A belt's return pulley turns on two ball bearings over a fixed axle. Something must keep the bearings from creeping along the axle toward the housing's lid.

- The axle is 14.99 mm in diameter where this part sits.
- The gap from the outer bearing's face to the lid is 5.5 mm.
- The bearing's inner ring stands still and is 21.4 mm across. Its outer ring turns.
- A circlip turns with the pulley. Its lugs reach in to a 25 mm circle round the axle.
- The lid has a slot 15.2 mm wide for the axle, and this part must bear on the faces beside it.
- The lid must close without squeezing the bearings.
- Dry, dusty hall. 12 a year.

A plain ring fills the gap. At 5.4 mm long it leaves 0.1 mm of play, so the lid seats on its housing and not on the bearings.

The outside is 20 mm. That is less than the 21.4 mm inner ring, so the spacer touches only the part that stands still, and it stays 2.5 mm inside the circlip's lugs. It is also wider than the 15.2 mm slot, and rests on 2.4 mm of lid at each side.

The bore is 15.25 mm, an easy slide over the axle, because the ring locates nothing sideways.

It is turned from 303 bar, drilled and parted off in one holding, which keeps the bore square to the first face. It is then tumbled to take off burrs that could hold it off the bearing. Stainless steel needs no coating that would change its length.

CAD program (FreeCAD, mm):

```python
"""Idler spacer."""

import FreeCAD as App
import Part
from FreeCAD import Vector

Z = Vector(0, 0, 1)
ORIGIN = Vector(0, 0, 0)
BEARING_BORE = 15
BEARING_W = 11
Y_BELT_Y = -16.5

COLLAR_D = 20
SPACER_BORE = BEARING_BORE + 0.25
IDLER_SPACER_L = -Y_BELT_Y - BEARING_W - 0.1
bore = SPACER_BORE
outside = COLLAR_D
width = IDLER_SPACER_L

collar = Part.makeCylinder(outside / 2, width, ORIGIN, Z)
result = collar.cut(Part.makeCylinder(bore / 2, width, ORIGIN, Z))
Part.show(result)
```
